Behind a servo motor's housing sits one block that carries the rear bearing, the encoder and two connectors. Datum: front joint face on the axis, Y up, depth rearward.

- Housing: 46 mm bore, M3 threads at (±18.4, ±18.4), 2 mm pin at (−22, −13.5) standing out 2.5.
- Bearing 22 × 6, sliding, from 4.5 before the datum; behind it spring and shim, 1.7 together. Load 84 N. Shaft 10 mm, to depth 4.
- Encoder: 35 mm body; arm seated at depth 9, 41.4 across, M2.5 screws at (±18, 0); a 20 mm boss reaches 2.2 further forward.
- Cover at depth 26: 42 mm spigot, M2.5 at (±21.3, ±12.5).
- Connectors on top, at most 35 above the axis: 24.8 mm bases at x = ±12.6, depth 13, M2.5 × 6 on 20 mm squares through 2.2 mm, 17.8 mm pilots.
- Winding leads, in a soft sleeve of 5 mm bore and 6.1 mm outside, go from a ring of 17 mm radius to the left connector, where an earth lead ends; the encoder's plug, 7.8 × 3.0, to the right one.

IP64; 1,500 a year.

An extruded profile gives the 50 mm sides and the raised pad in one cut length of 6063-T6. The round seats are then turned from both ends and the rest is drilled.

The pad's height follows from the screws. Their holes are 5.6 mm deep, and the encoder cavity has a radius of 21 mm. At 29.5 mm above the axis about 2.7 mm of metal stays below the hole points.

In front, a hub stands 5 mm into the housing and holds the bearing with 0.02 mm play, so that it can slide. Between hub and spigot an 8 mm wide ring channel gathers the winding leads. A 7 mm hole and a leaning 6 mm riser lead them up to the left pocket, past the encoder cavity. Their sleeve sits tight in the riser and keeps them off the edges of both holes.

The encoder's plug gets its own 9 mm hole, wide enough for its 8.4 mm diagonal. An M3 thread in the left pocket takes the earth lead.

The part in build123d (millimetres):

```python
"""Rear block."""

import math
from build123d import *

SPIGOT_PLAY = 0.03  # comes off each spigot
LEAD_IN = 0.5
POINT_ANGLE = 140  # of the drills
GROOVE_W = 1.4
GROOVE_DEEP = 0.8
GROOVE_FROM = 1.4  # from the joint face to a spigot's groove
PITCH = {2.5: 0.45, 3: 0.5, 4: 0.7}
CLEAR = {2.5: 2.9, 3: 3.4}
COUNTERBORE = {2.5: 5, 3: 6}
TAP_DEEP = {2.5: 6.5, 3: 7.5}
DRILL_PAST = 2  # below a blind thread
REAR_DOWEL_AT = (-22, -13.5)
DOWEL_HOLE_D = 2.1
DOWEL_HOLE_DEEP = 3.5
FLANGE_T = 7
SPIGOT_L = 5
REAR_D = 22
REAR_W = 6
SEAT_PLAY = 0.02  # round the bearing's outer ring, which slides
WAVE_H = 1.2
SHIM_T = 0.5
BODY_W, BODY_CORNER_D, HOUSING_L = 50, 60, 75  # the profile, across flats and across corners
STATOR_BORE = 46
BLOCK_SCREW_AT, BLOCK_SINK = (18.4, 18.4), 7  # M3 x 25
BLOCK_L, PAD_H = 26, 29.5  # the pad's height above the axis
BLOCK_SPIGOT_L = 4  # the bearing's hub stands SPIGOT_L high
CHANNEL_R, CHANNEL_W, CHANNEL_FLOOR = 17.2, 8, 1.5  # between hub and spigot, for the stator's connections; its floor before the joint face
CAVITY_D, CAVITY_DEEP = 42, 17  # for the encoder
RECESS_D, RECESS_DEEP, THROAT_D = 24, 4, 16  # for its bearing boss and the shaft
POCKET_D, POCKET_DEEP = 18, 4  # under each connector
LEAD_HOLE_D, LEAD_HOLE_AT, LEAD_HOLE_DEEP = 7, (-10.9, 13.3), 7.5  # phase leads, along the axis from the channel
RISER_D, RISER_FROM, RISER_LEAN, RISER_DEEP = 6, 8.2, 28, 13  # and up to the pocket; its mouth behind the joint
SIGNAL_HOLE_D, SIGNAL_HOLE_AT, SIGNAL_HOLE_DEEP = 9, (9.6, -16.2), 11  # the encoder's plug passes through it
BASE_TAP, BASE_DRILL = 4.6, 5.6  # M2.5 x 6; the holes end well short of the cavity
EARTH_D, EARTH_BACK, EARTH_TAP, EARTH_DRILL = 3, 4.5, 5.3, 6.2  # M3 x 6, behind the pocket's centre
WING_SCREW_R, WING_TAP, WING_DRILL = 18, 5.5, 7
COVER_SCREW_AT = (21.3, 12.5)
CONNECTOR_Y = 12.6
BASE_SCREWS = 20
X_HOUSING = -FLANGE_T
X_BLOCK = X_HOUSING - HOUSING_L
X_REAR = X_BLOCK + SPIGOT_L - LEAD_IN  # the rear bearing's front face
X_SHIM = X_REAR - REAR_W - WAVE_H - SHIM_T
UP = (Align.CENTER, Align.CENTER, Align.MIN)
DOWN = (Align.CENTER, Align.CENTER, Align.MAX)


def polar(radius, angle):
    return radius * math.cos(math.radians(angle)), radius * math.sin(math.radians(angle))


def four(spot):
    """A place and its three mirror images."""
    return [(i * spot[0], j * spot[1]) for i, j in ((1, 1), (-1, 1), (-1, -1), (1, -1))]


def point_of(d):
    """Length of a drill's point."""
    return d / 2 / math.tan(math.radians(POINT_ANGLE / 2))


def half_section(*corners):
    """Half the section of a round piece, from its corners (radius, z)."""
    with BuildSketch(Plane.XZ) as section:
        Polygon(*corners, align=None)
    return section.sketch


def tube(outside, bore, length):
    with BuildPart() as ring:
        Cylinder(outside / 2, length, align=UP)
        Hole(bore / 2)
    return ring.part


def blind_hole(d, deep):
    """A drilled hole from z = 0 downward."""
    with BuildPart() as hole:
        revolve(half_section((0, 0), (0, -deep - point_of(d)), (d / 2, -deep), (d / 2, 0)), Axis.Z)
    return hole.part


def tapped_hole(d, tap=None, drill=None):
    tap = tap or TAP_DEEP[d]
    with BuildPart() as hole:
        add(blind_hole(d - PITCH[d], drill or tap + DRILL_PAST))
        Cylinder(d / 2, tap, align=DOWN)
    return hole.part


def spigot(bore, length, face, way):
    """Corners of a spigot with its O-ring groove and lead-in, from the joint face outward."""
    r, floor = (bore - SPIGOT_PLAY) / 2, bore / 2 - GROOVE_DEEP
    steps = [(r, 0), (r, GROOVE_FROM), (floor, GROOVE_FROM), (floor, GROOVE_FROM + GROOVE_W), (r, GROOVE_FROM + GROOVE_W), (r, length - LEAD_IN), (r - LEAD_IN, length)]
    return [(radius, face + way * z) for radius, z in steps]


def body_outline():
    with BuildSketch() as outline:
        Rectangle(BODY_W, BODY_W)
        Circle(BODY_CORNER_D / 2, mode=Mode.INTERSECT)
    return outline.sketch


def block_outline():
    with BuildSketch() as outline:
        add(body_outline())
        Rectangle(BODY_W, PAD_H, align=(Align.CENTER, Align.MIN))
    return outline.sketch


def rear_face(z):
    """A face that looks to the rear, with Y up."""
    return Plane((0, 0, z), x_dir=(-1, 0, 0), z_dir=(0, 0, -1))


def pad_face(below=0):
    """The connector pad of the rear block, centred between the connectors."""
    return Plane((0, PAD_H - below, -BLOCK_L / 2), x_dir=(1, 0, 0), z_dir=(0, 1, 0))


RISER_MOUTH = Vector(LEAD_HOLE_AT[0], PAD_H - POCKET_DEEP, -RISER_FROM)
RISER_WAY = Vector(0, *polar(1, -RISER_LEAN))  # up and out of the mouth
BASE_SCREWS_AT = [(side * CONNECTOR_Y + u, v) for side in (-1, 1) for u, v in four((BASE_SCREWS / 2, BASE_SCREWS / 2))]

c, seat, floor = LEAD_IN, (REAR_D + SEAT_PLAY) / 2, CAVITY_DEEP - BLOCK_L
with BuildPart() as block:
    extrude(block_outline(), amount=-BLOCK_L)
    # spigot, bearing hub and the channel between them
    revolve(half_section((0, 0), *spigot(STATOR_BORE, BLOCK_SPIGOT_L, 0, 1), (CHANNEL_R, BLOCK_SPIGOT_L), (CHANNEL_R, SPIGOT_L), (0, SPIGOT_L)), Axis.Z)
    with Locations((0, 0, CHANNEL_FLOOR)):
        add(tube(2 * CHANNEL_R + CHANNEL_W, 2 * CHANNEL_R - CHANNEL_W, SPIGOT_L), mode=Mode.SUBTRACT)
    # bearing seat, throat and encoder cavity
    revolve(half_section((0, SPIGOT_L), (seat + c, SPIGOT_L), (seat, SPIGOT_L - c), (seat, X_SHIM - X_BLOCK), (THROAT_D / 2, X_SHIM - X_BLOCK), (THROAT_D / 2, floor + RECESS_DEEP),
                         (RECESS_D / 2, floor + RECESS_DEEP), (RECESS_D / 2, floor), (CAVITY_D / 2, floor), (CAVITY_D / 2, c - BLOCK_L), (CAVITY_D / 2 + c, -BLOCK_L), (0, -BLOCK_L)), Axis.Z, mode=Mode.SUBTRACT)
    with Locations(rear_face(-BLOCK_L)):
        with Locations(*four(BLOCK_SCREW_AT)):
            Cylinder(CLEAR[3] / 2, BLOCK_L, align=DOWN, mode=Mode.SUBTRACT)
            Cylinder(COUNTERBORE[3] / 2, BLOCK_SINK, align=DOWN, mode=Mode.SUBTRACT)
        with Locations(*four(COVER_SCREW_AT)):
            add(tapped_hole(2.5), mode=Mode.SUBTRACT)
    with Locations(rear_face(floor)), PolarLocations(WING_SCREW_R, 2):
        add(tapped_hole(2.5, WING_TAP, WING_DRILL), mode=Mode.SUBTRACT)
    with Locations(REAR_DOWEL_AT):
        add(blind_hole(DOWEL_HOLE_D, DOWEL_HOLE_DEEP), mode=Mode.SUBTRACT)
    with Locations(pad_face()):
        with GridLocations(2 * CONNECTOR_Y, 0, 2, 1):
            Cylinder(POCKET_D / 2, POCKET_DEEP, align=DOWN, mode=Mode.SUBTRACT)
        with Locations(*BASE_SCREWS_AT):
            add(tapped_hole(2.5, BASE_TAP, BASE_DRILL), mode=Mode.SUBTRACT)
    # earth thread and the two passages for the leads
    with Locations(pad_face(POCKET_DEEP)):
        with Locations((-CONNECTOR_Y, EARTH_BACK)):
            add(tapped_hole(EARTH_D, EARTH_TAP, EARTH_DRILL), mode=Mode.SUBTRACT)
        with Locations((SIGNAL_HOLE_AT[0], -BLOCK_L / 2 - SIGNAL_HOLE_AT[1])):
            add(blind_hole(SIGNAL_HOLE_D, SIGNAL_HOLE_DEEP), mode=Mode.SUBTRACT)
    with Locations((*LEAD_HOLE_AT, CHANNEL_FLOOR)):
        add(blind_hole(LEAD_HOLE_D, LEAD_HOLE_DEEP), mode=Mode.SUBTRACT)
    with Locations(Plane(RISER_MOUTH + RISER_WAY * RISER_D / 2, z_dir=RISER_WAY)):
        add(blind_hole(RISER_D, RISER_DEEP + RISER_D / 2), mode=Mode.SUBTRACT)

result = block.part
```
